- Hangs a torch slide under a turning spindle.
- Datum: the spindle's axis and foot face; x along the slide, y to its back.
- Spindle foot: 100 across, with a spigot 59.94 across and 5 long, and six M6 threads on an 80 circle from 0°.
- Hoses and leads come out through the 50 bore and sweep sideways; nothing may stand in their way. A bush, 59.8 across and 6 long, goes in from below.
- Slide: hangs on three M6 screws from above, at x = 21.5, 87.5 and 153.5, y = 111.
- Slide and torch weigh about 6 kg.
- A fixed proximity switch, 12 across and with a range of 4 on steel, looks down 141 from the axis, 2 above the foot face's plane. It needs one signal a turn.
- Quantity: 20 a year.

One flat plate does three jobs here: it carries the slide, guides the leads and gives the index signal.

It is 12 mm S235, laser cut. A 60 hole takes the spindle's spigot from above and the bush from below, and 5 + 6 fits in 12. The laser cuts this hole 2 undersize, and it is then bored to 60 H7: the spigot has only 0.06 of play, and a laser holds about 0.2 in plate this thick. Steel is needed because the proximity switch reads it at full range.

The outline makes the signal. On the slide's side the plate runs out to x = 170, so it passes under the switch at radius 141. Everywhere else it stays inside that circle. The switch therefore sees one lobe a turn, and no separate flag is needed. The middle slide screw also lies at radius 141 and passes under the switch. Its steel head is 0.5 below the face, so 2.5 from the switch and within its range of 4, but the head's socket leaves less steel there and could break the signal. The control must therefore count an edge only after 60° of turn with the switch off: the counterbore spans under 5°, and so gives no false signal even when the head starts with the lobe under the switch.

The six spindle screws go in from below with their heads sunk 6.5, out of the leads' way. The three slide screws are sunk from above. Their line is 7 from the rear edge, which leaves 1.5 beside each counterbore. That is thin, but it carries nothing.

The model, in build123d:

```python
"""Turning plate. z = 0 is its underside; the spindle's foot face meets its top, at z = 12."""

import math
from build123d import *

def grid(dx, dy, nx=2, ny=2, at=(0, 0)):
    """A centred rectangular pattern."""
    return [(at[0] + (i - (nx - 1) / 2) * dx, at[1] + (k - (ny - 1) / 2) * dy) for i in range(nx) for k in range(ny)]


def polar(r, angle):
    return (r * math.cos(math.radians(angle)), r * math.sin(math.radians(angle)))


def bolt_circle(d, count, start=0):
    return [polar(d / 2, start + 360 * k / count) for k in range(count)]


CLEARANCE = {3: 3.4, 4: 4.5, 5: 5.5, 6: 6.6, 8: 9, 10: 11, 12: 13.5, 16: 17.5}
COUNTERBORE = {3: 6, 4: 8, 5: 10, 6: 11, 8: 14, 10: 18, 12: 20}
SPINDLE_BORE = 50
SPINDLE_FOOT_SCREWS = bolt_circle(80, 6)
TURN_PLATE_T = 12
TURN_PLATE_OUTLINE = [(-62, 118), (-62, -46), (-42, -66), (42, -66), (145, 10), (170, 50), (170, 118)]
SLIDE_X = 87.5
SLIDE_SCREWS = grid(66, 0, 3, 1, (SLIDE_X, 111))


def up(x=0, y=0, z=0):
    return Location((x, y, z))


def down(x=0, y=0, z=0):
    return Plane((x, y, z), (1, 0, 0), (0, 0, -1)).location


def on(faces, points, z=0):
    """The places of a pattern on one face, or on each of several."""
    return [face * Pos(x, y, z) for face in (faces if isinstance(faces, list) else [faces]) for x, y in points]


HIGH = (Align.CENTER, Align.CENTER, Align.MAX)
CUT = Mode.SUBTRACT


def prism(points, t, place=Location(), mode=Mode.ADD):
    with BuildSketch(Plane(place)) as outline:
        Polygon(*points, align=None)
    extrude(outline.sketch, t, dir=Plane(place).z_dir, mode=mode)


def holes(places, d, depth):
    with Locations(places):
        Cylinder(d / 2, depth, align=HIGH, mode=CUT)


def clearance(places, m, depth):
    holes(places, CLEARANCE[m], depth)


def counterbored(places, m, depth, sink):
    clearance(places, m, depth)
    holes(places, COUNTERBORE[m], sink)


with BuildPart() as part:
    top = up(z=TURN_PLATE_T)
    prism(TURN_PLATE_OUTLINE, TURN_PLATE_T)
    holes(top, SPINDLE_BORE + 10, TURN_PLATE_T)
    counterbored(on(down(), SPINDLE_FOOT_SCREWS), 6, TURN_PLATE_T, 6.5)  # sunk, out of the leads' way
    counterbored(on(top, SLIDE_SCREWS), 6, TURN_PLATE_T, 6.5)

result = part.part
```
